Two rudder pedals rise through the floor of a flight simulator. The opening above their mechanism needs a removable cover that a pilot can step on.

Datum: midway between the pedals, on the line of their pivots, which lies 160 below the floor's surface; y points to the pilot.

- Opening: 416 wide, from y = -106 to 105.
- The floor has six M4 threads, at x = ±220 and y = -118, 28.5 and 175.
- Pedal arms: 25 mm square, at x = ±85, swinging 13° each way from upright. They are fitted from above afterwards.
- Another floor opening begins at y = 194.
- Load: 1,200 N from one foot, anywhere.
- Indoors, under shoes; 20 a year.

This is a flat laser-cut sheet, 464 x 317, that laps over the opening and takes six M4 screws.

Its slots follow from the arms. At the cover's upper face, 165 above the pivots, an arm tilted by 13° reaches 165 x tan 13° + 12.5 / cos 13° = 51 from the middle. The slots run 56 each way, which leaves 5, and are 30 wide, which leaves 2.5 on each side.

Between the slots remains a strip 140 wide that spans 211, and a foot will land there. With 1,200 N at its middle, 5 mm of 5052-H32 sees 109 MPa, against a yield of about 190. A 3 mm sheet would see 301 MPa and stay bent.

Corners are rounded, and the powder coat is the same as the floor's. To open the hatch, the fitter first lifts off the two pedal arms.

CAD program (build123d, mm):

```python
"""Pedal hatch. z = 0 is the floor's surface, on which it lies; the brief's datum, on the pedals' pivots, is at y = -735, z = -160 here."""

from collections import defaultdict
from typing import NamedTuple
from build123d import *

HATCH_HALF, HATCH_0, HATCH_1, HATCH_T, HATCH_LAP = 232, -865, -548, 5, 24
PEDAL_X = 85
PEDAL_Y = -735
ARM_W = 25
PITCH = {3: 0.5, 4: 0.7, 5: 0.8, 6: 1, 8: 1.25, 10: 1.5, 12: 1.5, 16: 1.5, 20: 1.5, 25: 1.5}  # from M12: gland threads
CLEAR = {3: 3.4, 4: 4.5, 5: 5.5, 6: 6.6, 8: 9, 10: 11}
Z = Vector(0, 0, 1)
UP = (Align.CENTER, Align.CENTER, Align.MIN)


def level(points, z):
    return [(*tuple(p)[:2], z) for p in points]


class Bore(NamedTuple):
    """A hole from its mouth. thread: how deep it is tapped, d being the thread's size; sink: the mouth's chamfer or countersink, across."""
    at: Vector
    along: Vector
    d: float
    depth: float
    through: bool = False
    thread: float = 0
    ream: bool = False
    flat: bool = False
    point: bool = False
    sink: float = 0


def drilled(points, along, d, depth, through=True, **more):
    return [Bore(Vector(p), along, d, depth, through, **more) for p in points]


def drill(holes):
    """Cuts the holes in the piece that is being built, one pattern for each size."""
    patterns = defaultdict(list)
    for hole in holes:
        patterns[hole._replace(at=None, along=None)].append(Plane(hole.at, z_dir=hole.along))
    for hole, mouths in patterns.items():
        with Locations(*mouths):
            if hole.thread:
                Cylinder(hole.d / 2, hole.thread, align=UP, mode=Mode.SUBTRACT)
            if hole.depth > hole.thread:
                Cylinder((hole.d - (PITCH[hole.d] if hole.thread else 0)) / 2, hole.depth, align=UP, mode=Mode.SUBTRACT)
            if hole.point:
                with Locations((0, 0, hole.depth)):
                    Cone(hole.d / 2, 0, 0.3 * hole.d, align=UP, mode=Mode.SUBTRACT)
            if hole.sink:
                Cone(hole.sink / 2, hole.d / 4, hole.sink / 2 - hole.d / 4, align=UP, mode=Mode.SUBTRACT)


def rounded_box(x0, x1, y0, y1, r, plane=Plane.XY):
    with BuildSketch(plane, mode=Mode.PRIVATE) as sketch:
        with Locations(((x0 + x1) / 2, (y0 + y1) / 2)):
            RectangleRounded(x1 - x0, y1 - y0, r)
    return sketch.sketch


def around(x, y, dx, dy, r):
    return rounded_box(x - dx / 2, x + dx / 2, y - dy / 2, y + dy / 2, r)


HATCH_SCREWS = [(s * (HATCH_HALF - HATCH_LAP / 2), y) for s in (1, -1) for y in (HATCH_0 + HATCH_LAP / 2, (HATCH_0 + HATCH_1) / 2, HATCH_1 - HATCH_LAP / 2)]
HATCH_HOLES = drilled(level(HATCH_SCREWS, HATCH_T), -Z, CLEAR[4], HATCH_T)
sketch = rounded_box(-HATCH_HALF, HATCH_HALF, HATCH_0, HATCH_1, 5)
thickness = HATCH_T
holes = HATCH_HOLES
windows = [around(s * PEDAL_X, PEDAL_Y, ARM_W + 5, 112, 4) for s in (1, -1)]

with BuildPart() as piece:
    extrude(sketch, thickness, dir=Z)
    for window in windows:
        extrude(window, thickness, dir=Z, mode=Mode.SUBTRACT)
    drill(holes)

result = piece.part
```
